Behind a wire stripper's 8 mm front plate, this block carries the inlet feed unit; x runs outward from the roller axes, y back from the plate's face, z up from 1 mm below the wire. It holds the lower shaft's flanged bearing (19 mm, flange 1 mm, behind a 2 mm collar) at z −13, two 6 mm guide pins at x ±14.5, y 35, for a 39 mm wide roller block that reaches up to z 65 and rises 7 mm from z −0.5, an M10×1 gap screw along x at y 16.5, z 54, with an M4 drag screw down onto its thread, a spring bridge at z 72, and at y 44 a motor pillar (x −1, z −44) and a gear bracket aligned with the bearing. The spring lifts the bridge with up to 119 N at x 0, and a 16 mm lever hub at x −21, z 1 reaches back to y 17; 500 a year, dry workshop.

The shaft's bearing, the guides and the gear bracket must agree, so one block locates them all. It is milled from 6061 bar, with foot, dowel holes and bearing bore from one set-up on a rotary table, as front and back both have dowel holes.

It is L-shaped: a low block under the moving one, and a 14 mm post beside it, 0.5 mm clear, up to the bridge. The moving block's top rises from z 65 to 72, so a post that ended at the brief's z 72 would leave no gap under the bridge. The post therefore ends at z 72.5, which keeps the bridge 0.5 mm clear of the lifted block; the bridge's designer is asked to set it at that height. The spring bends the post with 119 × 27 = 3,200 N·mm. At its weakest section, through the gap screw's bore, that is 3,200 / 850 mm³ = 4 N/mm².

One guide pin is pressed 16.5 mm deep, so that it ends flush with the bridge's top. The other stands in a slot 0.6 mm longer than it is wide, because two fixed pins would bind the moving block if their pitch were slightly off. For the bridge at z 72.5, this second pin's designer is asked to make it 0.5 mm longer, 81.5 mm.

Round the bearing the front face is cut back to y 12, which makes room for flange and collar behind the plate. A deeper cut at the inner edge clears the lever's hub.

The part in build123d (millimetres):

```python
"""Inlet frame. Fixed roller block, with the post for gear bracket, gap screw and bridge"""

from math import copysign
from build123d import *

PITCH = {3: 0.5, 4: 0.7, 5: 0.8, 6: 1}
CLEARANCE = {3: 3.4, 4: 4.5, 5: 5.5, 6: 6.6}
COUNTERBORE = {3: 6, 4: 7.5, 5: 9}
HEAD_SEAT = {3: 3.5, 4: 4.5, 5: 5}  # depths of the counterbores
BEARINGS = {"688": (8, 16, 5), "694": (4, 11, 4), "F6800": (10, 19, 5), "6901": (12, 24, 6)}
DOWEL_D = 4
SLIP = 0.02
PIN_FIT = 0.02
LEAD_IN = 0.3
PLATE_T = 8
LOWER_Z = -13
BLOCK_FRONT, BLOCK_BACK, BLOCK_HALF_W = 18.5, 44, 19.5
SEAT_FRONT = 12
SEAT_HALF_W = 12
LEVER_ROOM_Z = -10
LEVER_ROOM_R = 4.5
FRAME_BOTTOM, FRAME_SEAT, FRAME_TOP, POST_IN, POST_OUT = -51, -1, 72.5, 20, 34  # the roller block lifts to 72, 0.5 under the bridge
FRAME_FOOT_TOP, FRAME_FOOT_R = -24, 8.5
POST_MID = (POST_IN + POST_OUT) / 2
FRAME_SCREWS, FRAME_DOWELS = [(-7, -32), (POST_MID, -42), (POST_MID, 42)], [(-12, -42), (POST_MID, 32)]
FRAME_DOWEL_SEAT = 8
GUIDE_X = 14.5
GUIDE_Y = 35
GUIDE_D = 6
GUIDE_SEAT_L = 18
GUIDE_RELIEF_D = 6.5
GUIDE_PIN_D = 5.98
FLOATING_GUIDE, FIXED_GUIDE = GUIDES = [(-GUIDE_X, GUIDE_Y), (GUIDE_X, GUIDE_Y)]
GUIDE_FLOAT = 0.6
FLOAT_SLOT_DEPTH = 4.2
BRIDGE_SCREWS = [(POST_MID, GUIDE_Y + side * 4.5) for side in (-1, 1)]
GAP_Y = 16.5
GAP_Z = 54
GAP_THREAD = 10
ROLLER_SEAT_D = BEARINGS["F6800"][1]
GEAR_MODULE = 1
GEAR_TEETH = 27
GEAR_R = GEAR_MODULE * GEAR_TEETH / 2
MESH_Z = LOWER_Z + GEAR_R
BRACKET_SCREWS, BRACKET_DOWELS = ([(POST_MID, side * z) for side in (-1, 1)] for z in (12, 22))
SHORT_PILLAR_AT, PILLAR_SCREW_SEAT = (-1, -44), 6  # in the feed unit's frame
ON = (Align.CENTER, Align.CENTER, Align.MIN)
UNDER = (Align.CENTER, Align.CENTER, Align.MAX)


def across(y):
    """The plane of x and z at this y; it faces the operator."""
    return Plane.XZ.offset(-y)


def beside(x):
    """The plane of y and z at this x; it faces right."""
    return Plane.YZ.offset(x)


def level(z):
    return Plane.XY.offset(z)


def outline(*corners):
    """A face through the corners (u, v) or (u, v, radius)."""
    points = [c[:2] for c in corners]
    if sum(a[0] * b[1] - a[1] * b[0] for a, b in zip(points, points[1:] + points[:1])) < 0:
        points.reverse()
    with BuildSketch(mode=Mode.PRIVATE) as sketch:
        Polygon(*points, align=None)
        for u, v, radius in (c for c in corners if len(c) == 3 and c[2]):
            fillet(sketch.vertices().sort_by_distance((u, v, 0))[0], radius)
    return sketch.sketch


def span(u0, u1, v0, v1, radius=0):
    return outline((u0, v0, radius), (u1, v0, radius), (u1, v1, radius), (u0, v1, radius))


def drill(plane, points, d, depth):
    """Holes into the face that the plane lies on; a negative depth, into a face that looks the other way."""
    with Locations(*[plane.location * Pos(*p) for p in points]):
        Cylinder(d / 2, abs(depth), align=UNDER if depth > 0 else ON, mode=Mode.SUBTRACT)


def tap(plane, points, d, depth):
    """Blind threads, with the tap drill two pitches deeper."""
    drill(plane, points, d, depth)
    drill(plane, points, d - PITCH[d], depth + copysign(2 * PITCH[d], depth))


def counterbore(plane, points, d, depth, seat=None):
    drill(plane, points, CLEARANCE[d], depth)
    drill(plane, points, COUNTERBORE[d], copysign(seat or HEAD_SEAT[d], depth))


def lead_in(plane, points, d, way=1):
    """Chamfers the mouths of holes; way is -1 in a face that looks the other way."""
    with Locations(*[plane.location * Pos(*p) * Rot(180 * (way < 0), 0, 0) for p in points]):
        Cone(d / 2 - LEAD_IN, d / 2 + LEAD_IN, 2 * LEAD_IN, align=UNDER, mode=Mode.SUBTRACT)


def bore(plane, points, d, length):
    """Reamed or bored through, with a lead-in at each end."""
    drill(plane, points, d, length)
    lead_in(plane, points, d)
    lead_in(plane.offset(-length), points, d, -1)


def ream(plane, points, d, depth):
    """Blind seats, with the drill a little deeper."""
    way = 1 if depth > 0 else -1
    drill(plane, points, d, depth)
    drill(plane, points, round(d - 0.2, 1), depth + 0.6 * way)
    lead_in(plane, points, d, way)


def about(centre, points):
    return [(centre[0] + u, centre[1] + v) for u, v in points]


def float_slot(z, way):
    """Holds an end of the floating pin across the line of the guides, and leaves it free along that line."""
    with BuildSketch(level(z), mode=Mode.PRIVATE) as slot:
        with Locations(FLOATING_GUIDE):
            SlotCenterToCenter(GUIDE_FLOAT, GUIDE_D + SLIP)
    extrude(slot.sketch, way * FLOAT_SLOT_DEPTH, mode=Mode.SUBTRACT)


back = across(BLOCK_BACK)
with BuildPart() as part:
    profile = outline((-BLOCK_HALF_W, FRAME_BOTTOM), (POST_OUT, FRAME_BOTTOM), (POST_OUT, FRAME_TOP), (POST_IN, FRAME_TOP),
                      (POST_IN, FRAME_SEAT), (-BLOCK_HALF_W, FRAME_SEAT))
    extrude(back * profile, BLOCK_BACK - PLATE_T)
    recess = outline((-POST_OUT, FRAME_FOOT_TOP), (POST_IN, FRAME_FOOT_TOP, FRAME_FOOT_R), (POST_IN, FRAME_SEAT), (-POST_OUT, FRAME_SEAT))
    extrude(across(SEAT_FRONT) * recess, SEAT_FRONT - PLATE_T, mode=Mode.SUBTRACT)
    lever_room = span(-POST_OUT, -SEAT_HALF_W, LEVER_ROOM_Z, -LEVER_ROOM_Z, LEVER_ROOM_R)
    extrude(across(BLOCK_FRONT) * lever_room, BLOCK_FRONT - PLATE_T, mode=Mode.SUBTRACT)
    bore(across(SEAT_FRONT), [(0, LOWER_Z)], ROLLER_SEAT_D, BLOCK_BACK - SEAT_FRONT)  # for a bearing F6800
    drill(level(FRAME_SEAT), [FIXED_GUIDE], GUIDE_PIN_D - PIN_FIT, GUIDE_SEAT_L)
    drill(level(FRAME_BOTTOM), [FIXED_GUIDE], GUIDE_RELIEF_D, FRAME_BOTTOM - FRAME_SEAT + GUIDE_SEAT_L)
    float_slot(FRAME_SEAT, -1)
    drill(back, FRAME_SCREWS, CLEARANCE[4], PLATE_T - BLOCK_BACK)
    ream(across(PLATE_T), FRAME_DOWELS, DOWEL_D - PIN_FIT, FRAME_DOWEL_SEAT)
    counterbore(across(PLATE_T), [SHORT_PILLAR_AT], 5, BLOCK_BACK - PLATE_T, PILLAR_SCREW_SEAT)
    tap(back, about((0, MESH_Z), BRACKET_SCREWS), 4, -12)
    ream(back, about((0, MESH_Z), BRACKET_DOWELS), DOWEL_D - PIN_FIT, -FRAME_DOWEL_SEAT)
    drill(beside(POST_OUT), [(GAP_Y, GAP_Z)], GAP_THREAD, POST_OUT - POST_IN)  # M10 x 1
    drill(level(FRAME_TOP), [(POST_MID, GAP_Y)], 4, FRAME_TOP - GAP_Z)
    tap(level(FRAME_TOP), BRIDGE_SCREWS, 4, 12)

result = part.part
```
